A plush dog's tail ends in a white tip, and this is its cloth.
- It is sewn to the top edge of the tan tail sleeve, an oval of about 17.5 × 17 mm. Take that seam as datum.
- Inside are soft wadding and the tail's core, a steel coil spring 5.8 mm across. The spring ends 5 mm above the seam, a good 2 mm off the middle of the tip.
- The tail wags 20° each way, 1.6 times a second, and children grab it. They must not feel the wire's end.
- The pile should match the rest of the coat.
- 100,000 a year.

The wire's end is the thing to guard against. The tip stands 17 mm above the seam, so about 11 mm of wadding fits between the spring and the cloth. That isn't enough by itself: the wadding is soft, a child's grip presses it nearly flat, and nothing else would cover the wire. So I ask the spring's designer for a closed last coil with its cut end deburred, and a soft PVC end cap glued over it: with 1 mm walls it is 7.8 mm across, and at 6 mm long it reaches down to the seam. A grip then meets the cap and not the wire's end, and about 10 mm of wadding still fits above it. The model shows only the cloth.

I use white short-pile plush, 1 mm thick without its pile, cut as two halves and sewn into a closed cap. It can't be drawn over a former in one piece: a flat round that reaches over the top down to the sleeve is about 130 mm round its edge, and the seam there is only 54 mm round. So a seam runs over the top, where it will be picked at and where a bare wire would work its way through first; it is sewn twice. The model shows the finished cap without that seam. Each half is cut 5 mm larger along every edge for sewing, also along the level one at the bottom, which meets the sleeve.

From there the cap narrows slowly, still 16 mm wide at 7 mm up, and then rounds off. That leaves room for wadding at the sides of the spring too: it would be about 4 mm if the spring stood in the middle. The spring stands a good 2 mm off, which leaves about 2 mm on the near side, and 1 mm beside the PVC end cap. The tip bends a little to one side and forward, carrying on the line of the tail.

The model, in FreeCAD:

```python
"""Tail tip, drawn in its place on the dog: z is the height above the floor, and the seam with the sleeve lies at z = 124.
The dog faces -y, and its left side is +x."""

import math
import FreeCAD as App
import Part
from FreeCAD import Vector

PLUSH = 1  # thickness of the short-pile cloth; the pile itself is left off
TAIL_TIP_Z = 124
TAIL = [(80, 0, 47, 12.5, 10, 2), (90, -0.5, 47, 11.5, 9, 2), (104, -3.5, 49, 9.5, 8.5, 2), (120, -6.5, 51, 9, 8.5, 2), (131, -9, 50.5, 8, 8, 2),
        (138, -11, 47, 5.5, 5.5, 2), (141, -12, 46, 0, 0, 2)]


def turned(count):
    return [2 * math.pi * k / count for k in range(count)]


def eased(rows, last):
    """The smooth curve through the rows, as a function of the share of its length; last is its slope at the end."""
    steps = [math.dist(a[:5], b[:5]) for a, b in zip(rows, rows[1:])]
    rates = [[(v - u) / h for u, v in zip(a, b)] for a, b, h in zip(rows, rows[1:], steps)]
    slopes = [*rates, last]
    for _ in range(12):
        for k in range(1, len(steps)):
            h, g = steps[k - 1], steps[k]
            slopes[k] = [(3 * (g * p + h * q) - g * m - h * n) / (2 * (h + g))
                         for p, q, m, n in zip(rates[k - 1], rates[k], slopes[k - 1], slopes[k + 1])]

    def row(share):
        s, k = share * sum(steps), 0
        while k < len(steps) - 1 and s > steps[k]:
            s, k = s - steps[k], k + 1
        t, h = s / steps[k], steps[k]
        return [(1 + 2 * t) * (1 - t) ** 2 * a + t * (1 - t) ** 2 * h * p + t * t * (3 - 2 * t) * b + t * t * (t - 1) * h * q
                for a, b, p, q in zip(rows[k], rows[k + 1], slopes[k], slopes[k + 1])]

    return row


def hoop(ring, flat=False):
    """A closed curve through a ring of points; one that ends a form is laid flat."""
    if flat:
        middle = sum(ring, Vector()) * (1 / len(ring))
        normal = sum(((a - middle).cross(b - middle) for a, b in zip(ring, ring[1:] + ring[:1])), Vector()).normalize()
        ring = [p - normal * (p - middle).dot(normal) for p in ring]
    curve = Part.BSplineCurve()
    curve.interpolate(Points=ring, PeriodicFlag=True, Parameters=[float(k) for k in range(len(ring) + 1)])
    return Part.Wire([curve.toShape()])


def form(rows, inset=0, levels=26, around=32):
    """The sculpted form through rows, or what lies inset inside it. The last row is a closed tip."""
    near = rows[-2][3:5]
    row = eased(rows, [0, 0, 0, *(-size / math.hypot(*near) for size in near), 0])
    fine = [row(k / (levels - 1)) for k in range(levels)]
    fine[-1][3:5] = [0.25 * size for size in fine[-2][3:5]]
    grid = []
    for z, x, y, a, b, n in fine:
        reach = [(t, (abs(math.cos(t)) ** n + abs(math.sin(t)) ** n) ** (-1 / n)) for t in turned(around)]
        grid.append([Vector(x + a * r * math.cos(t), y + b * r * math.sin(t), z) for t, r in reach])

    def normal(i, j):
        if i == levels - 1:
            return Vector(0, 0, 1)
        return (grid[i][(j + 1) % around] - grid[i][j - 1]).cross(grid[i + 1][j] - grid[max(i - 1, 0)][j]).normalize()

    rings = [[p - normal(i, j) * inset for j, p in enumerate(ring)] for i, ring in enumerate(grid)]
    hoops = [hoop(ring, i in (0, levels - 1)) for i, ring in enumerate(rings)]
    return Part.makeLoft(hoops, True, False, False, 8)


def tail_form(inset):
    return form(TAIL, inset, levels=24, around=12)


outer = tail_form(0)
inner = tail_form(PLUSH)
trim = Part.makeBox(60, 60, 160 - TAIL_TIP_Z, Vector(-30, 20, TAIL_TIP_Z))

cloth = outer.common(trim).cut(inner)

result = cloth
Part.show(result)
```
